The nose leg of a 250 kg drone turns in a bracket behind the nose frame. Landing drag pushes the bracket's lower flange aft with about 4 kN, and the flange alone would pass this to the frame as bending. Design the piece that carries the push into the body's sides and also roofs the wheel well.

Take the steering axis and the flange's underside as datum. The frame's rear face is 71 mm ahead of the axis. The ABS sides stand about 227 mm to the left and right at the frame, and 263 mm at 186 mm behind the axis; they lean outward going up. You may reach 186 mm aft, but cables come down there in two bundles, each within a 50 mm circle: one 175 mm to the left and 144 mm behind the axis, the other 75 mm to the right and 138 mm behind. The well is open below as far as 136 mm behind the axis.

Under the flange hangs a fixed bush collar, 40 mm across and 5 mm deep. Just below it a 50 mm collar turns with the leg, its top 5.2 mm under the flange. Spray and grit come up from the wheel. Twelve a year.

The turning collar settles the thickness: there are 5.2 mm between it and the flange. Birch plywood of 3 mm, with its glue, leaves 2.1 mm of running clearance; 6 mm would need a hole wider than that collar, open to the spray.

The load lies in the plane of the sheet, which suits a flat plate glued along its edges. I run it from the frame to 185 mm behind the axis, so each side edge is about 256 mm long. If the sides take all 4 kN, bare edges would see 4,000 / (2 x 256 x 3) = 2.6 MPa in shear. Epoxy holds ABS to only a few MPa, so they would have no sure reserve. I therefore glue a 10 mm square spruce strip into the corner above each side edge, with its outer face planed to the side's lean. The sides' bond then sees 4,000 / (2 x 256 x 13) = 0.6 MPa, and the front edge on the frame helps.

The length also roofs the whole well. A sheet that ended ahead of the cables, 106 mm behind the axis, would stop 30 mm short of the opening's rear end, where the tyre throws its spray. So the cables pass through it: each bundle has a 56 mm hole, closed by a rubber grommet whose membrane is slit for them.

The sides lean, while a laser cuts square. I therefore cut the outline to the narrower, lower level, and filled adhesive closes the wedge above. A 42 mm hole passes the fixed collar with 1 mm to spare all round. Varnish keeps the spray out of the wood.

The part in FreeCAD (millimetres):

```python
"""Gear shelf. Roofs the wheel's well, and takes the nose leg's drag into the pod's sides. These lean out, and glue fills the wedge over its lower edges.

x runs to the left and y aft, with the steering axis at x = 0, y = 594; z = 0 is the sheet's underside, 3.1 mm under the bracket's flange.
The spruce strips over the side edges are glued on, and drawn in one with the sheet.
"""

import math
import FreeCAD as App
import Part
from FreeCAD import Vector

BOND = 0.15  # adhesive between a formed skin and what it lies on
FILM = 0.1  # adhesive between flat faces
EDGE_BOND = 0.03  # where a leaning skin meets the corner of a square edge; filled adhesive takes up the wedge
THIN_PLY, PLY, THICK_PLY = 3, 6, 9
POD = [(15, 262, 262, 0, 262), (130, 432, 152, 116, 330), (512, 692, 115, 233, 455), (700, 821, 112, 270, 507), (950, 985, 128, 307, 570),
       (1400, 1191, 183, 329, 677), (1735, 1256, 223, 301, 774), (2020, 1258, 254, 246, 876), (2180, 1252, 350, 202, 942), (2340, 1245, 620, 146, 1012), (2480, 1240, 900, 86, 1077)]
POD_FULLNESS = 2.1
FRONT_WALL = 2.5
POD_WALL = 2
CONE_WALL = 1.2
NOSE_Y = POD[0][0]
CONE_SEAM = 512
POD_SEAM = 1735  # where the front and rear lengths of each side meet
NOSE_FRAME_Y = 514
STEER_Y = 594
GEAR_SHELF_END = 779
CABLE_PLACES, CABLE_HOLE = [(175, STEER_Y + 144), (-75, STEER_Y + 138)], 56  # each takes a grommet round a bundle of 50
STRIP = 10  # spruce, square; its outer face is planed to the side's lean
SEAT_D = 34
LOWER_SEAT_Z = 375


def sin(a):
    return math.sin(math.radians(a))


def cos(a):
    return math.cos(math.radians(a))


def spaced(a, b, n):
    return [a + (b - a) * k / (n - 1) for k in range(n)]


def fair(xs, ys):
    """The curve that a batten takes through the points, as a function of x."""
    h = [b - a for a, b in zip(xs, xs[1:])]
    bend = [0.0] * len(xs)
    for _ in range(40):
        for k in range(1, len(h)):
            kink = (ys[k + 1] - ys[k]) / h[k] - (ys[k] - ys[k - 1]) / h[k - 1]
            bend[k] = (6 * kink - h[k - 1] * bend[k - 1] - h[k] * bend[k + 1]) / (2 * (h[k - 1] + h[k]))

    def at(x):
        k = min(max(sum(a <= x for a in xs) - 1, 0), len(h) - 1)
        t = (x - xs[k]) / h[k]
        return ys[k] * (1 - t) + ys[k + 1] * t + h[k] ** 2 / 6 * (bend[k] * ((1 - t) ** 3 - 1 + t) + bend[k + 1] * (t ** 3 - t))
    return at


def lifted(surface, s, t, height):
    """The point that lies height outside surface(s, t)."""
    along, across = ([b - a for a, b in zip(surface(s - i, t - j), surface(s + i, t + j))] for i, j in ((1e-3, 0), (0, 1e-3)))
    normal = [along[k - 2] * across[k - 1] - along[k - 1] * across[k - 2] for k in range(3)]
    return tuple(p + n * height / math.hypot(*normal) for p, n in zip(surface(s, t), normal))


def holes(places, d):
    """Round holes, through the sheet."""
    return [Part.makeCylinder(d / 2, THIN_PLY, Vector(x, y, 0)) for x, y in places]


def root(function, low, high):
    """Where the function crosses zero."""
    sign = function(low) > 0
    for _ in range(30):
        low, high = ((low + high) / 2, high) if (function((low + high) / 2) > 0) == sign else (low, (low + high) / 2)
    return low


def along_pod(y):
    """A length that opens the stations out toward the round nose."""
    return math.sqrt(max(y - NOSE_Y, 0) * (y - NOSE_Y + 900))


POD_LINES = [fair([along_pod(row[0]) for row in POD], [row[k] for row in POD]) for k in range(1, 5)]


def pod_row(y):
    return [line(along_pod(y)) for line in POD_LINES]


def oval(half, above, below, turn, fullness):
    reach = (abs(cos(turn)) ** fullness + abs(sin(turn)) ** fullness) ** (-1 / fullness)
    return half * reach * cos(turn), (above if sin(turn) > 0 else below) * reach * sin(turn)


def pod_surface(y, turn):
    """The pod's outside; the turn is -90 at the keel, 0 on the left side and 90 at the crown."""
    crown, keel, half, mid = pod_row(y)
    x, z = oval(half, crown - mid, mid - keel, turn, POD_FULLNESS)
    return x, y, mid + z


def section_points(surface, y, turns, depth):
    """Points (x, z) of the section at y, depth under the surface."""
    points = []
    for turn in turns:
        station = y
        for _ in range(4):
            point = lifted(surface, station, turn, -depth)
            station += y - point[1]
        points.append((point[0], point[2]))
    return points


def pod_wall(y):
    return CONE_WALL if y < CONE_SEAM else FRONT_WALL if y <= POD_SEAM else POD_WALL


def deck_outline(y0, y1, z, gap=BOND):
    """A level deck's outline between two frames, under the pod's skin."""
    def reach(y, level):
        depth = pod_wall(y0) + gap
        return section_points(pod_surface, y, [root(lambda turn: section_points(pod_surface, y, [turn], depth)[0][1] - level, -90, 90)], depth)[0][0]
    left = [Vector(min(reach(y, z), reach(y, z + PLY)), y, 0) for y in spaced(y0, y1, 9)]
    right = [Vector(-p.x, p.y, 0) for p in left]
    left_side, right_side = Part.BSplineCurve(), Part.BSplineCurve()
    left_side.interpolate(left)
    right_side.interpolate(right)
    return Part.Wire([left_side.toShape(), Part.makeLine(left[-1], right[-1]), right_side.toShape(), Part.makeLine(right[0], left[0])])


GEAR_SHELF_Z = LOWER_SEAT_Z - FILM - THIN_PLY
STRIP_TOP = THIN_PLY + STRIP


def shelf_outline(z, gap=EDGE_BOND, more=0):
    """The room between the sides, z over the sheet's underside, and more at both ends."""
    return deck_outline(NOSE_FRAME_Y + THICK_PLY + FILM - more, GEAR_SHELF_END + more, GEAR_SHELF_Z + z, gap)


# the strips: a slab that leans with the sides, less its middle
slab = Part.makeLoft([shelf_outline(z).translated(Vector(0, 0, z)) for z in (THIN_PLY, STRIP_TOP)], True, True)
middle = Part.Face(shelf_outline(STRIP_TOP, EDGE_BOND + STRIP, 1)).extrude(Vector(0, 0, 2 * STRIP))
strips = slab.cut(middle)

# the sheet
sheet = Part.Face(shelf_outline(0)).extrude(Vector(0, 0, THIN_PLY))
sheet = sheet.cut(holes([(0, STEER_Y)], SEAT_D + 8) + holes(CABLE_PLACES, CABLE_HOLE))

result = sheet.fuse(strips).removeSplitter()
Part.show(result)
```
